A robot's cable harness passes through the walls of two castings. At each place something must grip it and keep paper dust out.

Requirements:
- The harness is a round bundle 30 mm across. Its plugs are already on and are passed through the wall one after the other, so the part has to go round the finished bundle afterwards.
- Each casting has a round seat, 50 mm in diameter and 5 mm deep, with a 38 mm passage behind it.
- A flat metal plate, whose conduit fitting leaves a 31 mm opening, is screwed over the seat and bears on the casting's face.
- The grip must come from closing that plate, without further parts.
- Grease and oil mist are present, at 10 to 40 °C.
- 400 a year.

The part has to open, close round the cables and then tighten by itself when the plate goes on. A slit rubber disc does all three.

It is 6 mm thick in a 5 mm seat, so the plate squeezes it by a sixth. Rubber hardly changes its volume. The disc measures 49.6 mm outside with a 30 mm bore; pressed to 5 mm inside a 50 mm seat, its bore would close to about 25 mm if nothing were in it. That is the grip on the bundle.

The 0.2 mm of play at the rim lets it drop into the seat by hand. One slit, 0.6 mm wide, runs from the bore to the edge, and the squeeze shuts it.

NBR stands the grease. The disc is flat with straight walls, so it is laser-cut from 6 mm sheet, and no rubber mould is needed for 400 pieces.

The part in build123d (millimetres):

```python
"""Harness grommet."""

import math
from build123d import *

CENTRE = [(0, 0)]


def both(v, about=0):
    return (about - v, about + v)


def spun(profile):
    """The solid that an (r, z) outline sweeps about z."""
    return Solid.revolve(Face(Wire.make_polygon([(r, 0, z) for r, z in profile])), 360, Axis.Z)


def post(d, z0, z1, at=CENTRE, place=Location(), mode=Mode.ADD, draft=0):
    """Cylinders from z0 to z1; with draft they narrow toward z1."""
    top = d / 2 - abs(z1 - z0) * math.tan(math.radians(draft))
    add([spun([(0, z0), (d / 2, z0), (top, z1), (0, z1)]).moved(place * Pos(*p)) for p in at], mode=mode)


def bore(d, z0, z1, at=CENTRE, place=Location()):
    post(d, z0, z1, at, place, Mode.SUBTRACT)


def outline(points, r=0):
    """A sketch through points; corners are rounded by r, or by a point's third number."""
    with BuildSketch() as shape:
        with BuildLine():
            Polyline(*(p[:2] for p in points), close=True)
        make_face()
        for p in points:
            if radius := p[2] if len(p) > 2 else r:
                fillet(shape.vertices().sort_by_distance((*p[:2], 0))[0], radius)
    face = shape.face()
    return face if face.normal_at().Z > 0 else -face


def oblong(xs, ys, r=0):
    return outline([(xs[0], ys[0]), (xs[1], ys[0]), (xs[1], ys[1]), (xs[0], ys[1])], r)


def pad(face, z0, z1, place=Location(), draft=0, mode=Mode.ADD):
    """Extrudes a sketch from z0 to z1; with draft it narrows toward z1."""
    face = face.moved(Pos(0, 0, z0))
    add(extrude(face if z1 > z0 else -face, abs(z1 - z0), taper=draft, mode=Mode.PRIVATE).moved(place), mode=mode)


def cut(face, z0, z1, place=Location(), draft=0):
    pad(face, z0, z1, place, draft, Mode.SUBTRACT)


GROMMET_T = 6
GROMMET_SEAT_D = 50
SLIT = 0.6
BUNDLE_D = 30
seat_d = GROMMET_SEAT_D
leads = [((0, 0), BUNDLE_D)]

with BuildPart() as disc:
    post(seat_d - 0.4, 0, GROMMET_T)
    for at, d in leads:
        bore(d, 0, GROMMET_T, [at])
        cut(oblong((0, seat_d), both(SLIT / 2)), 0, GROMMET_T, Pos(*at) * Rot(0, 0, math.degrees(math.atan2(at[1], at[0]))))

result = disc.part
```
